Four spring clamps in a rail terminal need one common conductor for 24 A, and 300 A for 1 s. Keep every section at 2.5 mm² or more.

Measure x from the bar's middle, height from its underside and depth from the wall behind it. Wires press on flat upright faces that look outward at x = ±12.7 and ±24.2, centred 2.05 mm deep, about 8.4 mm up. Each clamp is a spring loop behind that face. Its window, 2.7 mm wide, passes over the contact, and a 50 N pull on the wire must not lift it off. The spring's tail slides outward on the bar's front edge, at a height of 7.8 mm falling to 7.4.

A jumper needs two slots in the middle, 5.4 x 0.8 mm, 1.8 mm apart between centres, 2.15 mm deep on average. The room is 57.4 mm long, 4.4 mm deep and 11.4 mm high; the base lies in a 1.2 mm slot. Outward of each wire, a wall leans in as it rises from 1.1 to 7 mm: from x = ±17 to ±15.8, and from ±28.4 to ±27.3. Yearly need: 5,000,000.

The spring's window sets the thickness. A contact tip 2.5 mm wide passes a 2.7 mm window, and at 1 mm thick it has just the 2.5 mm² asked for. At 300 A that is 120 A/mm², which warms copper by about 83 K in a second.

One progressive-die stamping in copper ETP, then tinned, joins all four clamps without a joint. At each clamp a side plate folds up from the front edge, and a tongue folds back from it to give the flat contact face. The plate's top edge carries the spring's tail.

The bend at the plate's foot has a 0.8 mm inside radius and takes 1.8 mm of the 4.3 mm depth, which leaves the base 2.5 mm wide there. In the middle the full 4.3 mm less two slots leaves 2.7 mm. Above the contact, the tip leans 60 degrees away from the wire and hooks over the spring.

The part in CadQuery (millimetres):

```python
"""Current bar: x from the middle, z up from the underside, depth from the wall along -y."""

import math

import cadquery as cq

BACK = 0.6
TONGUES = (11.7, 23.2)  # the back of each tongue, from the middle
CLAMP_Z = 2.65  # the plane of wires and springs, from the back of the wall, which is BACK thick
BAR_T = 1
BAR_W = 4.3
BAR_END = 28.4
BAR_MID = 8.8
BAR_R = 0.8  # the least bend of this strip, which narrows the root of each side plate
BAR_BEND = BAR_T + BAR_R
BASE_W, SPAN_W, NOTCH = BAR_W - BAR_BEND, 3.2, 1  # the base at the side plates and between them, and the relief of their bends
PLATE_FOOT, PLATE_HEAD, PLATE_LOW, PLATE_TOP, TONGUE_LOW = 4.8, 3.8, 7.4, 7.8, 2.6
TIP_W, TIP_MID = 2.5, CLAMP_Z - BACK  # it fills the spring's window
TIP_RISE, TIP_LEAN, TIP_L = 1.1, 60, 1
JUMPER_L, JUMPER_W, JUMPER_PITCH = 5.4, 0.8, 1.8  # two slots, their width and pitch


def mirrored(corners):
    return [(-x, y) for x, y in reversed(corners)]


def both_sides(corners):
    return corners + mirrored(corners)


def shifted(corners, by):
    return [(x + by, y) for x, y in corners]


def on_bend(centre, radius, angle, beyond=0):
    """The point at an angle of a bend, or beyond it along the tangent."""
    a = math.radians(angle)
    return (centre[0] + radius * math.cos(a) - beyond * math.sin(a),
            centre[1] + radius * math.sin(a) + beyond * math.cos(a))


def bar_front():
    """The base's front edge from the middle outward, as (x, width)."""
    inner, outer = TONGUES
    steps = [(BAR_MID, BAR_W, SPAN_W), (inner + BAR_BEND - NOTCH, SPAN_W, BASE_W),
             (inner + PLATE_FOOT + NOTCH, BASE_W, SPAN_W), (outer + BAR_BEND - NOTCH, SPAN_W, BASE_W)]
    return [(x, width) for x, *widths in steps for width in widths]


plate = [(BAR_BEND, BAR_BEND), (PLATE_FOOT, BAR_BEND), (PLATE_HEAD, PLATE_LOW), (BAR_BEND, PLATE_TOP)]

bar = (
    cq.Workplane("XY")
    .polyline(both_sides([(x, -width) for x, width in bar_front() + [(BAR_END, BASE_W), (BAR_END, 0)]]))
    .close()
    .extrude(BAR_T)
)
jumpers = (
    cq.Workplane("XY", origin=(0, -BAR_W / 2, 0))
    .rarray(1, JUMPER_PITCH, 1, 2)
    .rect(JUMPER_L, JUMPER_W)
    .extrude(BAR_T)
)
bar = bar.cut(jumpers)

for x in TONGUES:
    # The side plate folds up from the base, the tongue back from the plate, and its tip leans inward.
    centre = (-BASE_W, BAR_BEND)
    fold = (
        cq.Workplane("YZ", origin=(x + BAR_BEND, 0, 0))
        .moveTo(-BASE_W, 0)
        .threePointArc(on_bend(centre, BAR_BEND, 225), (-BAR_W, BAR_BEND))
        .lineTo(-BAR_W + BAR_T, BAR_BEND)
        .threePointArc(on_bend(centre, BAR_R, 225), (-BASE_W, BAR_T))
        .close()
        .extrude(PLATE_FOOT - BAR_BEND)
    )
    side = (
        cq.Workplane("XZ", origin=(0, -BAR_W, 0))
        .polyline(shifted(plate, x))
        .close()
        .extrude(-BAR_T)
    )
    centre = (x + BAR_BEND, -BASE_W)
    tongue = (
        cq.Workplane("XY", origin=(0, 0, TONGUE_LOW))
        .moveTo(x, 0)
        .lineTo(x, -BASE_W)
        .threePointArc(on_bend(centre, BAR_BEND, 225), (x + BAR_BEND, -BAR_W))
        .lineTo(x + BAR_BEND, -BAR_W + BAR_T)
        .threePointArc(on_bend(centre, BAR_R, 225), (x + BAR_T, -BASE_W))
        .lineTo(x + BAR_T, 0)
        .close()
        .extrude(PLATE_TOP - TONGUE_LOW)
    )
    centre = (x - BAR_R, PLATE_TOP + TIP_RISE)
    tip = (
        cq.Workplane("XZ", origin=(0, -TIP_MID, 0))
        .moveTo(x, PLATE_TOP)
        .lineTo(x + BAR_T, PLATE_TOP)
        .lineTo(x + BAR_T, PLATE_TOP + TIP_RISE)
        .threePointArc(on_bend(centre, BAR_BEND, TIP_LEAN / 2), on_bend(centre, BAR_BEND, TIP_LEAN))
        .lineTo(*on_bend(centre, BAR_BEND, TIP_LEAN, TIP_L))
        .lineTo(*on_bend(centre, BAR_R, TIP_LEAN, TIP_L))
        .lineTo(*on_bend(centre, BAR_R, TIP_LEAN))
        .threePointArc(on_bend(centre, BAR_R, TIP_LEAN / 2), (x, PLATE_TOP + TIP_RISE))
        .close()
        .extrude(TIP_W / 2, both=True)
    )
    folded = fold.union(side).union(tongue).union(tip)
    bar = bar.union(folded).union(folded.mirror("YZ"))

result = bar
```
